A service robot's ball-shaped head nods inside a fixed, split hood. This piece is the hood's left half. Heights are from the joint with the body; the datum axis is the robot's upright axis.

- The ball is 292 mm across, its centre 210 high. It nods 15 degrees each way about the level line through the ears, and its face must stay in view.
- The body is 180 in radius at the joint. A collar inside it offers three M3 inserts at 44, 86 and 136 degrees from the front; their axes stand square to the hood's outer surface and meet it 11 high. The collar is 20 high and lies 3.8 inside that surface; a pad at each insert comes out to 3.2.
- The right half holds M4 nuts 157 before and behind the axis, 32 high, and an M3 nut 20 before it, 371 high. Their screws run crosswise.
- A 78 mm ear cap seats 152 from the axis, on four 2.2 mm thread-forming screws at radius 25.
- A microphone capsule, 9.7 x 6.7, sits behind the ear.
- Indoors, light knocks. Total height up to 420. 20 a year.

The half is a deep, closed-in shape with bosses facing several ways, and only 20 are needed. I sinter it in PA12, which needs no mould and no supports, and paint it.

The inside is bored to 298, so the ball has at least 3 mm all round. The wall is 3 mm, but the rim of the face opening and the ear are solid from the bore outward. The opening runs from 68 degrees above the ears' line to 32 below it.

At the ear's screws 5.1 mm of material remains behind the seat, enough for a tip that enters 4.9.

The crosswise screws' heads sink into this half and bear 8 mm from the seam. The top one passes through a small lug blended into the crown. Three countersunk screws hold the lower edge to the collar.

A blended pod houses the microphone in a 10 mm bore, with a 3 mm hole for the sound.

CAD program (CadQuery, mm):

```python
"""Hood left. The robot has the outline of a nesting doll. z = 0 is the floor, and the joint with the body lies at z = 628.
The face looks to -y, until the last step turns the half 45 degrees about the upright axis."""

import math
import cadquery as cq

HEIGHT, BELLY_D = 1005, 505
SKIRT_Z, BELLY_Z, WAIST_Z, HEAD_Z = 40, 305, 628, 838
HOOD_R = 156
HOOD_BORE_R = 149
SKIN = ((SKIRT_Z, 200), (100, 220), (150, 234), (200, 244), (255, 250.5), (BELLY_Z, BELLY_D / 2), (355, 251), (410, 245), (470, 233),
        (525, 217), (580, 197), (WAIST_Z, 180), (682, 165), (740, 157.5), (790, HOOD_R), (HEAD_Z, HOOD_R))  # height, radius
WALL = 3
RIB_T = 4
SEAM_W, SEAM_DEPTH = 1, 1.2
HOOD_SCREW_AZIMUTHS, HOOD_SCREW_Z, HOOD_SINK = (44, 86, 136), 639, 0.6
BROW_ANGLE, CHIN_ANGLE, LOBE_R, RIM_W = 68, -32, 61, 12  # the hood's opening, seen from the side
NOTCH_Z, NOTCH_W, NOTCH_ANGLE = 741, 31, 27
LUG_SIZE, LUG_Y, LUG_BOLT_Z, LUG_BLEND = (25, 20), -20, 999, 2
CHEST_BOLT_Y, CHEST_BOLT_Z, CHEST_GRIP = 157, 660, 8
EAR_D = 78
EAR_X = 152
EAR_SCREW_R = 25
MIC_AZIMUTH = -112
MIC_Z = 820
MIC_SIZE = (22, 31, 13)
MIC_D = 9.7
HOOD_TURN = 45  # a hood half lies across the corners of the printer's chamber
PILOT_22 = 1.8
SIDES = (-1, 1)


def sin(angle):
    return math.sin(math.radians(angle))


def cos(angle):
    return math.cos(math.radians(angle))


def tan(angle):
    return math.tan(math.radians(angle))


def turn(angle, axis=(0, 0, 1)):
    return cq.Location((0, 0, 0), axis, angle)


def facing(origin, way, x_dir=(0, 1, 0)):
    """A place whose z axis points the given way."""
    return cq.Location(cq.Plane(origin, x_dir, way))


def lifted(places, height):
    return [place * cq.Location((0, 0, height)) for place in places]


def flipped(places, depth):
    """The places on the far side of a grip, looking the other way."""
    return [place * turn(180, (1, 0, 0)) for place in lifted(places, -depth)]


def put(places, tool):
    """A copy of the tool at each place."""
    return cq.Workplane().newObject([tool.val().moved(place) for place in places])


def peg(places, d, start, end):
    """A cylinder along each place's z axis."""
    low = min(start, end)
    return put(places, cq.Workplane("XY", origin=(0, 0, low)).circle(d / 2).extrude(abs(end - start)))


def block(x, y, z):
    """A box between three pairs of limits."""
    size = [abs(b - a) for a, b in (x, y, z)]
    return cq.Workplane().box(*size).translate(tuple(sum(pair) / 2 for pair in (x, y, z)))


def funnel(places, d, slope, start, end):
    """A conical recess whose floor, d across, lies at start."""
    step = (end - start) / 2
    cone = (
        cq.Workplane("XY", origin=(0, 0, start))
        .circle(d / 2)
        .workplane(offset=step)
        .circle(d / 2 + slope * step)
        .workplane(offset=step)
        .circle(d / 2 + slope * 2 * step)
        .loft()
    )
    return put([place * turn(90) for place in places], cone)


def countersink(places):
    """For ISO 10642 M3."""
    return funnel(places, 3, 1, -1.86, 1)


def slope_at(curve, z):
    tangent = curve.tangentAt(z, mode="parameter")
    return tangent.x / tangent.z


def meridian(offset):
    """The profile through SKIN, offset square to itself; its parameter is the height."""
    def through(points, slopes):
        return cq.Edge.makeSpline(
            [cq.Vector(r, 0, z) for z, r in points],
            tangents=[cq.Vector(s, 0, 1) for s in slopes],
            parameters=[z for z, _ in points],
            scale=False,
        )
    ends = [(b[1] - a[1]) / (b[0] - a[0]) for a, b in (SKIN[:2], SKIN[-2:])]
    curve = through(SKIN, ends)
    return through([(z, r + offset * math.hypot(1, slope_at(curve, z))) for z, r in SKIN], ends)


def spot(azimuth, z):
    """A place on the skin, its z axis outward and its x axis level."""
    curve = meridian(0)
    r = curve.positionAt(z, mode="parameter").x
    return turn(azimuth) * facing((0, -r, z), (0, -1, -slope_at(curve, z)), (1, 0, 0))


def skin(offset, low):
    """The doll's domed solid of revolution, from the given height up."""
    curve = meridian(offset)
    heights = [low, *(z for z, _ in SKIN if low < z < HEAD_Z), HEAD_Z]
    points = [(curve.positionAt(z, mode="parameter").x, z) for z in heights]
    return (
        cq.Workplane("XZ")
        .moveTo(0, low)
        .lineTo(*points[0])
        .spline(
            points[1:],
            tangents=[(slope_at(curve, z), 1) for z in (low, HEAD_Z)],
            parameters=heights,
            scale=False,
            includeCurrent=True,
        )
        .tangentArcPoint((0, HEAD_Z + HOOD_R + offset), relative=False)
        .close()
        .revolve(360, (0, 0, 0), (0, 1, 0))
        .rotate((0, 0, 0), (0, 0, 1), 27)
    )


def wedge(back):
    """A wedge about the ears' line, from the brow to the chin."""
    middle = (BROW_ANGLE + CHIN_ANGLE) / 2
    shift = back / sin(BROW_ANGLE - middle)
    y, z = shift * cos(middle), HEAD_Z - shift * sin(middle)
    corners = [(y - 400 * cos(a), z + 400 * sin(a)) for a in (BROW_ANGLE, middle, CHIN_ANGLE)]
    return cq.Workplane("YZ", origin=(-200, 0, 0)).polyline([(y, z), *corners]).close().extrude(400)


def within(edge, place, reach):
    """Whether an edge lies wholly in the box that reaches so far to each side of a place."""
    box = edge.moved(place.inverse).BoundingBox()
    spans = ((box.xmin, box.xmax), (box.ymin, box.ymax), (box.zmin, box.zmax))
    return all(-limit < low and high < limit for (low, high), limit in zip(spans, reach))


HOOD_SPOTS = [spot(s * a, HOOD_SCREW_Z) for a in HOOD_SCREW_AZIMUTHS for s in SIDES]
HOOD_HEADS = lifted(HOOD_SPOTS, -HOOD_SINK)
CHEST_SPOTS = [facing((-CHEST_GRIP, s * CHEST_BOLT_Y, CHEST_BOLT_Z), (-1, 0, 0)) for s in SIDES]
LUG_SPOT = facing((-CHEST_GRIP, LUG_Y, LUG_BOLT_Z), (-1, 0, 0))
EARS = [facing((s * EAR_X, 0, HEAD_Z), (s, 0, 0)) for s in SIDES]
EAR_HOLES = [turn(45 + 90 * k) * cq.Location((EAR_SCREW_R, 0, 0)) for k in range(4)]
MIC = spot(MIC_AZIMUTH, MIC_Z)


def hood():
    lobe = cq.Workplane("YZ", origin=(-200, 0, HEAD_Z)).circle(LOBE_R).extrude(400)
    near_lobe = cq.selectors.BoxSelector(
        (-1, -LOBE_R - 4, HEAD_Z - LOBE_R - 4), (1, LOBE_R + 4, HEAD_Z + LOBE_R + 4)
    )
    opening = wedge(0).cut(lobe).edges("|X").edges(near_lobe).fillet(5)

    room = (
        skin(-WALL, WAIST_Z - 1)
        .cut(wedge(RIM_W))  # the rim and the ears are thick
        .cut(lobe)
        .cut(block((-RIB_T, RIB_T), (0, 200), (760, HEIGHT)))
        .cut(block((-RIB_T, RIB_T), (-60, 0), (HEAD_Z, HEIGHT)))
    )
    for s in SIDES:
        room = room.cut(block((-90, 90), (s * (CHEST_BOLT_Y - 8), s * 200), (CHEST_BOLT_Z - 8.5, CHEST_BOLT_Z + 8.5)))
    room = room.cut(put([MIC], cq.Workplane().box(MIC_SIZE[0], MIC_SIZE[1], 12)))

    lug = (
        cq.Workplane()
        .box(LUG_SIZE[0], LUG_SIZE[1], 24)
        .edges("|X")
        .fillet(8)
        .faces("|X")
        .edges()
        .fillet(3)
        .translate((0, LUG_Y, HEIGHT - 12))
    )
    mic_pod = put([MIC], cq.Workplane().box(MIC_SIZE[0], MIC_SIZE[1], 2 * MIC_SIZE[2]).edges().fillet(4))

    seam = (
        block((-SEAM_W / 2, SEAM_W / 2), (-200, 200), (WAIST_Z, HEIGHT))
        .cut(skin(-SEAM_DEPTH, WAIST_Z - 1))
        .cut(lug.translate((0, 0, -SEAM_DEPTH)))
    )

    shell = skin(0, WAIST_Z).cut(opening)
    # each boss is blended where it meets the skin
    for boss, foot, reach in (
        (lug, cq.Location((0, LUG_Y, HEIGHT - 13)), (LUG_SIZE[0] / 2 + 1, LUG_SIZE[1] / 2 + 1, 3)),
        (mic_pod, MIC, (MIC_SIZE[0] / 2 + 1, MIC_SIZE[1] / 2 + 1, 2)),
    ):
        shell = shell.union(boss).edges().filter(lambda e: within(e, foot, reach)).fillet(LUG_BLEND)

    bore_ball = cq.Workplane().sphere(HOOD_BORE_R).rotate((0, 0, 0), (0, 1, 0), 90).translate((0, 0, HEAD_Z))
    notch = (
        cq.Workplane("XZ", origin=(0, -100, NOTCH_Z))
        .polyline([(s * (NOTCH_W / 2 + h * tan(NOTCH_ANGLE)), h) for s, h in ((-1, 0), (1, 0), (1, 40), (-1, 40))])
        .close()
        .extrude(80)
    )
    shell = (
        shell.cut(room)
        .cut(bore_ball)
        .cut(notch)
        .cut(seam)
        .cut(peg(EARS, EAR_D + 0.6, 0, 10))
        .cut(peg([ear * hole for ear in EARS for hole in EAR_HOLES], PILOT_22, 1, -8))
        .cut(countersink(HOOD_HEADS))
        .cut(peg(HOOD_SPOTS, 3.4, 0, -5))
    )
    for places, d, head, nut in ((CHEST_SPOTS, 4.5, 12, 7.4), ([LUG_SPOT], 3.4, 6.6, 5.9)):
        far = flipped(places, 2 * CHEST_GRIP)
        shell = (
            shell.cut(peg(places, d, 0, -2 * CHEST_GRIP))
            .cut(peg(places, head, 0, 100))
            .cut(peg(far, head + 0.4, 3, 100))
            .cut(put(far, cq.Workplane().polygon(6, nut, circumscribed=True).extrude(3)))
        )
    return shell.cut(peg([MIC], MIC_D + 0.3, -10, MIC_SIZE[2] - 2)).cut(peg([MIC], 3, 0, MIC_SIZE[2] + 1))


side = -1

half = hood().intersect(block((0, side * 200), (-200, 200), (WAIST_Z - 1, HEIGHT + 1)))

result = half.rotate((0, 0, 0), (0, 0, 1), HOOD_TURN)
```
